- Brings two supply cords out of a lid, relieves their pull and insulates a live splice at 500 V DC.
- Datum: outer face of the lid's rear wall, at the height of the seat's floor, mid-width.
- Seat in the lid: 38 mm wide, reaching 20.8 mm forward; floor 2.1 mm thick. The rear wall below it leans 1°.
- Screws: two 2.9 x 9.5 mm tapping screws from below, 12 mm either side of the middle, 6.8 mm forward.
- Leads in: two 2.6 mm links from the sides, 16.8 mm forward; one 3.4 mm cord from the front. All at 10.1 mm height, PVC-insulated.
- Splice: three-way crimp, 3.8 mm across, 11.8 mm forward, 5 mm up. It joins both links to the second cord.
- Cords out: both 3.4 mm, downward behind the wall, 4.2 mm apart.
- Cords are tugged and bent daily; splashes of salt buffer. 8,000 a year.

Flexible PVC moulded over the finished splice and both cords bonds to their insulation. It closes every path to live metal and grips the cords around their right-angle bend, so a tug does not reach the crimp.

The head is 13.5 mm high and fills the seat with 0.4 mm play at its sides and front. The through-going cord passes over the splice with 5.1 - 1.7 - 1.9 = 1.5 mm of PVC between them, besides its own insulation.

Behind the wall, a T-shaped spout guides both cords down to 25.5 mm below the seat. Its front face follows the wall's 1° lean. It narrows toward the tip.

The screws pass the 2.1 mm floor and enter 7.4 mm into pilot holes 8.5 mm deep, tapered from 2.4 to 2.1 mm. They are hidden from above. Pockets cored from below take out the thick places between leads and screws.

The part in CadQuery (millimetres):

```python
"""Cord boot. The brief's datum lies at (0, 39.8, 145); y points to the rear and z up."""

from math import radians, tan
import cadquery as cq

DRAFT, RIB_DRAFT = 1, 0.6
LID_Y = (-36.5, 40.5)
GROOVE_Y = 23
GROOVE_Z = 153.4
LINK_D, CORD_D = 2.6, 3.4
BOOT_X, BOOT_Y, BOOT_Z, BOOT_R, BOOT_FLANGE = 19, (19, 44), (145, 158.5), 4, 138
SPOUT, SPOUT_Y = [(16.5, 153), (7.5, 144), (5.8, 119.5)], 47.5  # half widths and heights, and its back
BOOT_CORES = [((0, 16.3), (21.7, 23.5), 151.5), ((8.8, 16.3), (26, 29.8), 155), ((5, 8.5), (32, 37), 155), ((5, 14), (36.2, 41.8), 155)]  # x, y, top
BOOT_SCREW = (12, 33)
SCREW_L = 9.5
PILOT_D = 2.2
SPLICE_D, SPLICE_L, SPLICE_T = 3.8, 6, 2.4
BLACK_SPLICE = (0, 28, 150)
LAID_Z, CORD_X, CORD_Y = GROOVE_Z + CORD_D / 2, 2.1, 43.8  # where the leads enter the boot, and where the cords leave it
TAIL = 5
SIDES = (-1, 1)


def lean(angle, height):
    return height * tan(radians(angle))


def about(middle, half):
    return middle - half, middle + half


def block(x, y, tip, root, taper=RIB_DRAFT):
    """A drafted rib or pocket that spans x and y at height tip, and widens toward height root."""
    grow = lean(taper, tip - root)
    size = abs(x[1] - x[0]) + 2 * grow, abs(y[1] - y[0]) + 2 * grow
    return cq.Workplane("XY", origin=(sum(x) / 2, sum(y) / 2, root)).rect(*size).extrude(tip - root, taper=taper)


def prism(points, x):
    """A side outline (y, z), drawn out over the span x."""
    return cq.Workplane("YZ", origin=(min(x), 0, 0)).polyline(points).close().extrude(abs(x[1] - x[0]))


def lead(diameter, *points):
    points = [cq.Vector(*point) for point in points]
    path = cq.Wire.makePolygon(points).fillet(0.75 * diameter)
    start = cq.Plane(points[0], None, points[1] - points[0])
    return cq.Workplane(start).circle(diameter / 2).sweep(path, transition="transformed")


def splice_form():
    """A three-way crimp: a link at each end, the cord behind."""
    link = cq.Workplane("YZ", origin=(-SPLICE_L / 2, 0, 0)).circle(SPLICE_D / 2).extrude(SPLICE_L)
    cord = cq.Workplane("XZ").circle(SPLICE_D / 2 - 0.1).extrude(-SPLICE_T)
    return link.union(cord)


def pillow(x, y, z, waist, corner, edge):
    """A block with a rounded top, drafted both ways from its waist."""
    plan = cq.Sketch().rect(x[1] - x[0], y[1] - y[0]).vertices().fillet(corner)
    middle = (sum(x) / 2, sum(y) / 2, waist)
    lower, upper = [
        cq.Workplane("XY", origin=middle).placeSketch(plan).extrude(end - waist, taper=DRAFT)
        for end in z
    ]
    return lower.union(upper).faces(">Z").edges().fillet(edge)


def boot_link(side):
    """A black link's way through the boot."""
    return [(side * (BOOT_X + TAIL), GROOVE_Y, LAID_Z), (side * 8, GROOVE_Y, LAID_Z), (side * 5.5, *BLACK_SPLICE[1:]), (side * SPLICE_L / 2, *BLACK_SPLICE[1:])]


def boot_cord(side):
    """The way of the red cord (-1) over the black splice, or of the black cord (1) from it, and down the spout."""
    y, z = (BOOT_Y[0] - TAIL, LAID_Z) if side < 0 else (BLACK_SPLICE[1] + SPLICE_T, BLACK_SPLICE[2])
    return [(0, y, z), (0, BOOT_SCREW[1], z), (side * CORD_X, CORD_Y, z), (side * CORD_X, CORD_Y, SPOUT[-1][1] - TAIL)]


def boot_insert():
    form = splice_form().translate(BLACK_SPLICE)
    for side in SIDES:
        form = form.union(lead(LINK_D, *boot_link(side))).union(lead(CORD_D, *boot_cord(side)))
    return form


def make_cord_boot():
    """A head that is screwed into the lid's seat, with a flange and a T-shaped spout on the rear wall."""
    (seat, top), (shoulder, _), tip = BOOT_Z, SPOUT[0], SPOUT[-1][1]
    wall = [(LID_Y[1] - 0.5 + lean(DRAFT, seat - z), z) for z in (seat, tip - 1)]

    half = [(shoulder - 0.1, top - 0.1), *SPOUT]
    outline = half + [(-x, z) for x, z in reversed(half)]
    spout = cq.Workplane("XZ", origin=(0, LID_Y[1] - 1, 0)).polyline(outline).close().extrude(-15)
    for (_, z), radius in zip(half, (3, 4, 14)):
        spout = spout.edges("|Y").filter(lambda e: abs(e.Center().z - z) < 0.01).fillet(radius)
    back = cq.Plane((0, SPOUT_Y, top), (1, 0, 0), (0, 1, -lean(DRAFT, 1)))
    spout = spout.cut(cq.Workplane(back).rect(100, 100).extrude(20))
    spout = spout.faces(">Y").edges("not <Z").fillet(2.5)

    boot = pillow(about(0, BOOT_X - 0.2), (BOOT_Y[0] + 0.2, BOOT_Y[1]), (BOOT_FLANGE, top), LAID_Z, BOOT_R, 3)
    flange = (  # the flange's round corners
        cq.Workplane("XY", origin=(0, 0, BOOT_FLANGE + 0.1))
        .box(2 * BOOT_X + 1, SPOUT_Y, 40, centered=(True, False, False))
        .edges("|Y")
        .fillet(8)
    )
    boot = boot.intersect(flange).union(spout)
    boot = boot.cut(prism([*wall, (0, tip - 1), (0, seat)], about(0, BOOT_X))).cut(boot_insert())
    for side in SIDES:
        for x, y, z in BOOT_CORES:
            boot = boot.cut(block([side * u for u in x], y, z, tip - 1))
        pilot = cq.Solid.makeCone(
            PILOT_D / 2 + 0.1, PILOT_D / 2 - 0.05, SCREW_L - 1,
            pnt=cq.Vector(side * BOOT_SCREW[0], BOOT_SCREW[1], seat),
        )
        boot = boot.cut(cq.Workplane(obj=pilot))
    return boot


result = make_cord_boot()
```
